A crossed-roller bearing carries the turning half of a wafer robot. Its outer ring lies in a fixed aluminium flange and needs something to hold it down; 400 a year.

Datum: the bearing's axis and its top face. The outer ring is Ø126 outside and Ø118.1 inside; the inner ring turns. The flange's top is level with datum. Around the bearing it has a recess of Ø142.6 whose floor lies 0.2 mm below datum, with eight M3 threads on a 66.5 mm radius, 45° apart.

The turning carrier is already in place when this part goes on from above, and its toothed rim is Ø118.6. A belt pinion's flange later turns 3.2 mm above datum and reaches in to a radius of 69.3 mm. The bearing sees up to 12 N·m of tilt. Cleanroom air, no lubricant to spare for rust protection.

This is a flat ring, so I cut it by laser from 3 mm stainless 304, which needs no coating.

The bore is Ø121. That passes the Ø118.6 toothed rim with 1.2 mm all round and still covers 2.5 mm of the bearing's outer ring. The outside is Ø142, 0.3 mm inside the recess's edge all round, so the screws can draw it down without its catching on the flange's top. The ring lies over the recess and not in it, so the countersunk heads centre it, not the recess's wall.

The ring rests on the bearing and not on the recess floor, which lies 0.2 mm lower. The eight screws therefore pull on the bearing itself. At a 66.5 mm radius they pass outside the Ø126 bearing.

Thickness is limited by the pinion: 3 mm leaves 0.2 mm under its flange. For the same reason the M3 screws are countersunk, so nothing stands above the ring. Tilt lifts one side with roughly 12 / 0.126 = 95 N, a light load for M3 screws.

CAD program (OpenSCAD, mm):

```openscad
// Outer clamp ring.

$fn = 96;

MAIN_LIP = 121;
CLAMP_T = 3;
OUTER_CLAMP_D = 142;
OUTER_CLAMP_R = 66.5;
CLEARANCE = 3.4;  // M3
HEAD_D = 2.24 * 3;  // ISO 10642
eps = 0.1;

// A countersunk through hole, running down the z axis from the origin.
module sunk(d, head_d, depth) {
    sink = (head_d - d) / 2;
    translate([0, 0, -depth - eps])
        cylinder(d = d, h = depth + 2 * eps);
    translate([0, 0, -sink])
        cylinder(r1 = d / 2, r2 = head_d / 2 + eps, h = sink + eps);
}

module disc(d, bore) {
    difference() {
        circle(d = d, $fn = 360);
        circle(d = bore, $fn = 360);
    }
}

difference() {
    linear_extrude(CLAMP_T)
        disc(OUTER_CLAMP_D, bore = MAIN_LIP);
    for (angle = [0:45:315])
        rotate([0, 0, angle])
            translate([OUTER_CLAMP_R, 0, CLAMP_T])
                sunk(CLEARANCE, HEAD_D, CLAMP_T);
}
```
